Please design the lid for the underside of a gear housing. The ring gear goes in through this opening at assembly, and afterwards the lid keeps the oil in.

Datum: the output shaft's axis is x = 0, the housing's middle y = 0. The opening spans x = -74 to 57 and y = ±30, with 4 mm corners. The recess round it is 86 mm wide and runs from x = -80 to 78. Six M6 tapped holes stand at x = -64, -4 and 56, y = ±36. With a 1 mm gasket squeezed to 0.8, the lid's sealing face lies 8.2 mm above the plane of the housing's feet, and nothing may reach that plane, screw heads included. The gear turns 17.6 mm above the sealing face.

The case has no breather. Warmed to 80 °C it holds about 0.2 bar. Units stand in splashing water. We build 4,000 a year.

The 8.2 mm under the sealing face decides the section. A 4 mm plate and low button heads of 3.3 mm leave 0.9 mm above the feet's plane.

Pressure is small: 0.02 MPa on 131 × 60 mm is about 160 N over six screws. What matters is a flat rim, so a lip 3.5 mm high stands up into the opening, with two 3 mm cross ribs. The three bays between them are cored out to a 3.5 mm floor, which keeps the casting's walls even. The lip also guides the lid in, 0.7 mm clear of the opening's edge, and stays far below the gear.

At 4,000 a year it is die-cast in A380, with draft on lip, bays and rim. Only the sealing face is milled, in one pass round the lip, and the six 6.6 mm holes are drilled. The outline is 139.5 × 83 mm, inside the recess.

The part in build123d (millimetres):

```python
"""Access cover."""

from build123d import *

STOCK = 0.5  # on die-cast faces that are machined
CLEARANCE = {3: 3.4, 4: 4.5, 6: 6.6, 8: 9}
THROUGH = 70
RING_ROOM_X, RING_ROOM_Y, RING_ROOM_R = (-74, 57), 30, 4
COVER_X = (-77.5, 62)
COVER_Y = 41.5
COVER_T = 4
COVER_SCREWS = [(x, y) for x in (-64, -4, 56) for y in (-36, 36)]


def drafted(sketch, height, angle, edge=0, at=Plane.XY):
    """A sketch raised from the plane with draft, its far edge rounded."""
    solids = []
    for face in sketch.faces():
        with BuildPart() as p:
            extrude(face, amount=height, dir=(0, 0, 1))
            draft([f for f in p.faces() if abs(f.normal_at().Z) < 0.5], Plane.XY, angle)
            if edge:
                fillet(p.faces().sort_by(Axis.Z)[-1].edges(), edge)
        solids.append(at.location * p.solid())
    return Part(solids)


def panel(x0, x1, y0, y1, r):
    with BuildSketch() as s:
        with Locations(((x0 + x1) / 2, (y0 + y1) / 2)):
            RectangleRounded(x1 - x0, y1 - y0, r)
    return s.sketch


def cover_outline():
    return panel(*COVER_X, -COVER_Y, COVER_Y, 5)


def cover_casting():
    """The sealing face is z = 0; a lip above it enters the housing's opening."""
    (x0, x1), y = RING_ROOM_X, RING_ROOM_Y - 0.2
    with BuildPart() as p:
        add(drafted(cover_outline(), COVER_T + STOCK, 3, 1, Plane(origin=(0, 0, STOCK), x_dir=(1, 0, 0), z_dir=(0, 0, -1))))
        add(drafted(panel(x0 + 0.2, x1 - 0.2, -y, y, RING_ROOM_R), 3, 3, at=Plane.XY.offset(STOCK)))
        with BuildSketch(mode=Mode.PRIVATE) as bays:
            with Locations(((x0 + x1) / 2, 0)):
                with GridLocations((x1 - x0 - 4) / 3, 1, 3, 1):
                    RectangleRounded((x1 - x0 - 4) / 3 - 3, 2 * y - 6, 3)
        add(drafted(bays.sketch, 4, 6, 1, Plane(origin=(0, 0, 3 + STOCK), x_dir=(1, 0, 0), z_dir=(0, 0, -1))), mode=Mode.SUBTRACT)
    return p.part


COVER_LIP = (RING_ROOM_X[0] + 0.7, RING_ROOM_X[1] - 0.7, 0.7 - RING_ROOM_Y, RING_ROOM_Y - 0.7, RING_ROOM_R - 0.3)

with BuildPart() as p:
    add(cover_casting())
    with BuildSketch():  # the sealing face is milled round the lip
        add(panel(COVER_X[0] - 1, COVER_X[1] + 1, -COVER_Y - 1, COVER_Y + 1, 1))
        add(panel(*COVER_LIP), mode=Mode.SUBTRACT)
    extrude(amount=5, mode=Mode.SUBTRACT)
    with Locations(*COVER_SCREWS):
        Hole(CLEARANCE[6] / 2, THROUGH)

result = p.part
```
